Design the arm that carries one driven wheel of a six-wheel robot. Datum is the middle of its pivot axis, which runs along X; Y is outward, Z up.

- Pivot: two flanged ball bearings, 7 mm outside, flange 8.1 x 0.8 mm. The flanges' outer faces must be 32.6 mm apart.
- Gearmotor: 25 mm across, 52 mm long, axis along Y at z = -12, front face at y = 53.5. It has a 1 mm chamfer round its front edge, a 7 mm boss and two M3 holes 17 mm apart, and goes in from below.
- Shock's lower eye: centre at y = 48, z = 9.5, on a bush 9.8 mm long with an M2.5 screw. It pushes outward and down with up to 29 N, 34 to 46° below the Y direction.
- An extension spring of 0.6 mm wire hooks on at y = 2, z = -8.7, front and rear.

The wheel, at y = 77, brings 18 N upward and, at the floor 36 mm below the motor's axis, up to 10 N along X or Y. Conditions are gritty. Annual need: 30,000.

One folded sheet can hold motor, bearings and shock, so the arm is stamped from 2 mm 5052-H32 in a progressive die; 30,000 a year pay for it. Two cheeks, 27 mm apart, leave 1 mm on each side of the motor. The outer web takes the motor's face, with a 7.2 mm hole for the boss.

The bearings press into 6.99 mm seats from outside, up to their flanges: 27 + 2 x (2 + 0.8) = 32.6 mm. Both seats are reamed in line after folding, as a bend can't hold that alignment.

Two ears, 10 mm apart, fold in from a 6 mm neck above the motor. The shock's line of force passes within 3 mm of the neck's root over the whole swing, so the neck is hardly bent. The cheeks are 19 mm deep at the web and rounded to 10 mm radius at the pivot. The spring hooks into 1.8 mm holes; a second pair is spare.

The model, in FreeCAD:

```python
"""Swing arm."""

import FreeCAD as App
import Part
from FreeCAD import Vector
from math import cos, hypot, radians, sin

T = 2
BEND_R = 2
M3_CLEAR = 3.4
EYE_CLEAR = 2.7
EDGE = 0.3  # lead-in of the bearing seats
AXLE_DROP = 12  # the wheel's axis under the arm's pivot
BEARING_D = 7
SEAT_D = BEARING_D - 0.01
ARM_IN = 13.5  # half the room between the cheeks
ARM_L = 55.5  # pivot to the motor plate's outer face
CHEEK_R = 10
CHEEK_TOP, CHEEK_BOTTOM = -1.5, -20.5  # at the motor plate
CHEEK_BELLY = 24  # where the curved edges pass the two heights below
BELLY_TOP, BELLY_BOTTOM = 1.5, -17.5
SPRING_HOLE_D = 1.8
SPRING_HOLES = [(2, -8.7), (-2, -6.5)]  # the second is spare, for a shorter spring
PLATE_BELOW = 12.5  # motor plate under the wheel's axis
EAR, EAR_R, EAR_BELOW, EAR_FORK = (48, 9.5), 3.8, 5.5, 10  # two ears hold the shock's lower eye clear of their bends, on a neck that bears 700 N from it
MOTOR_HOLES = 17
BOSS_D = 7


def polar(r, angle):
    return r * cos(radians(angle)), r * sin(radians(angle))


ARM_FLAT = ARM_L - T - BEND_R  # where the cheeks and ears begin to bend into the motor plate


def make_bend(x, y, z, height):
    """A right-angled bend about (x, y), in the quarter toward +X and +Y."""
    outer = Part.makeCylinder(BEND_R + T, height, Vector(x, y, z), Vector(0, 0, 1), 90)
    return outer.cut(Part.makeCylinder(BEND_R, height, Vector(x, y, z)))


def make_cheek():
    """A cheek of the arm, from the pivot to its bend."""
    def point(y, z):
        return Vector(ARM_IN, y, z)

    top, bottom = point(*polar(CHEEK_R, 60)), point(*polar(CHEEK_R, 245))
    end_top, end_bottom = point(ARM_FLAT, CHEEK_TOP), point(ARM_FLAT, CHEEK_BOTTOM)
    outline = Part.Wire([
        Part.Arc(top, point(-CHEEK_R, 0), bottom).toShape(),
        Part.Arc(bottom, point(CHEEK_BELLY, BELLY_BOTTOM), end_bottom).toShape(),
        Part.LineSegment(end_bottom, end_top).toShape(),
        Part.Arc(end_top, point(CHEEK_BELLY, BELLY_TOP), top).toShape(),
    ])
    cheek = Part.Face(outline).extrude(Vector(T, 0, 0))
    cheek = cheek.cut(Part.makeCylinder(SEAT_D / 2, T, point(0, 0), Vector(1, 0, 0)))
    for y, z in SPRING_HOLES:
        cheek = cheek.cut(Part.makeCylinder(SPRING_HOLE_D / 2, T, point(y, z), Vector(1, 0, 0)))
    seat = [e for e in cheek.Edges
            if isinstance(e.Curve, Part.Circle)
            and abs(e.Curve.Radius - SEAT_D / 2) < 1e-4
            and abs(e.CenterOfMass.x - ARM_IN - T) < 0.01]
    return cheek.makeChamfer(EDGE, seat)  # leads the bearing in


def make_ear():
    """An ear for the shock's lower eye, up to its bend."""
    x, y = EAR_FORK / 2, EAR[0] - EAR_R
    ear = Part.makeBox(T, ARM_FLAT - y, EAR_BELOW + EAR_R, Vector(x, y, EAR[1] - EAR_BELOW))
    corners = [e for e in ear.Edges
               if abs(e.CenterOfMass.y - y) < 0.01 and abs(e.CenterOfMass.x - x - T / 2) < 0.01
               and abs(e.Length - T) < 0.01]
    ear = ear.makeFillet(EAR_R, corners)
    return ear.cut(Part.makeCylinder(EYE_CLEAR / 2, T, Vector(x, *EAR), Vector(1, 0, 0)))


def make_half_plate():
    """Half of the arm's outer web between its bends; its neck carries the ears."""
    half, neck = ARM_IN - BEND_R, EAR_FORK / 2 - BEND_R
    foot, throat = -AXLE_DROP - PLATE_BELOW, EAR[1] - EAR_BELOW - T
    points = [(0, foot), (half / 2, foot), (half, CHEEK_BOTTOM), (half, CHEEK_TOP), (half / 2, throat), (neck, throat),
              (neck, EAR[1] + EAR_R), (0, EAR[1] + EAR_R), (0, foot)]
    outline = Part.makePolygon([Vector(x, ARM_L, z) for x, z in points])
    plate = Part.Face(outline).extrude(Vector(0, -T, 0))

    def corners(x, z):
        return [e for e in plate.Edges
                if abs(e.CenterOfMass.y - ARM_L + T / 2) < 0.01
                and hypot(e.CenterOfMass.x - x, e.CenterOfMass.z - z) < 0.01]

    plate = plate.makeFillet(2 * T, corners(half / 2, foot) + corners(half / 2, throat))
    return plate.makeFillet(T / 2, corners(neck, throat))


side = make_cheek().multiFuse([
    make_bend(ARM_IN - BEND_R, ARM_FLAT, CHEEK_BOTTOM, CHEEK_TOP - CHEEK_BOTTOM),
    make_ear(),
    make_bend(EAR_FORK / 2 - BEND_R, ARM_FLAT, EAR[1] - EAR_BELOW, EAR_BELOW + EAR_R),
    make_half_plate(),
])
arm = side.fuse(side.mirror(Vector(0, 0, 0), Vector(1, 0, 0))).removeSplitter()

for radius, z in [(BOSS_D / 2 + 0.1, -AXLE_DROP),
                  (M3_CLEAR / 2, -AXLE_DROP - MOTOR_HOLES / 2),
                  (M3_CLEAR / 2, -AXLE_DROP + MOTOR_HOLES / 2)]:
    arm = arm.cut(Part.makeCylinder(radius, T + 2, Vector(0, ARM_L - T - 1, z), Vector(0, 1, 0)))

result = arm
Part.show(result)
```
